Two chips on a circuit board must shed their heat into a metal pedestal above them. Each chip is 3.0 mm square; their centres are 6.25 mm apart on one line. They give off 0.4 W and 0.3 W.

The pedestal's flat face is 3.2 mm wide and 11.2 mm long, centred over the pair. Once the board is screwed down, 1.15 mm remains between chips and face. We need something that fills this gap, takes up the tolerances of soldering and casting, and does not load the chips hard. Allow at most 20 K across it. It must stay in place on the upturned pedestal while the board is lowered. 500,000 modules a year, one set in each.

The gap varies with solder and casting, so a soft pad suits it better than a thin layer of grease. I use ceramic-filled silicone of 3 W/m K, cut from sheet with a steel-rule die. Its own tack holds it during assembly.

A 1.5 mm sheet in a 1.15 mm gap is squeezed by 23%. That keeps contact if the gap opens a little, without pressing hard on the chips.

One piece covers both chips: 3.2 mm wide like the pedestal, and 9.4 mm long against 9.25 mm over the chips' outer edges. Corners of 0.5 mm radius suit the die and do not lift easily.

Through 9 mm² the hotter chip sees 0.00115 / (3 × 0.000009) = 43 K/W, or 17 K at 0.4 W.

The model, in FreeCAD:

```python
"""Thermal pad. Drawn free: the chips squeeze it by 0.35 mm."""

import FreeCAD as App
import Part
from FreeCAD import Vector

PAD_L = 3.2
PAD_W = 9.4
PAD_R = 0.5
PAD_T = 1.5

pad = Part.makeBox(PAD_L, PAD_W, PAD_T, Vector(-PAD_L / 2, -PAD_W / 2, 0))
upright = [
    e for e in pad.Edges
    if abs(e.Vertexes[0].Z - e.Vertexes[1].Z) > PAD_T / 2
]
result = pad.makeFillet(PAD_R, upright)

Part.show(result)
```
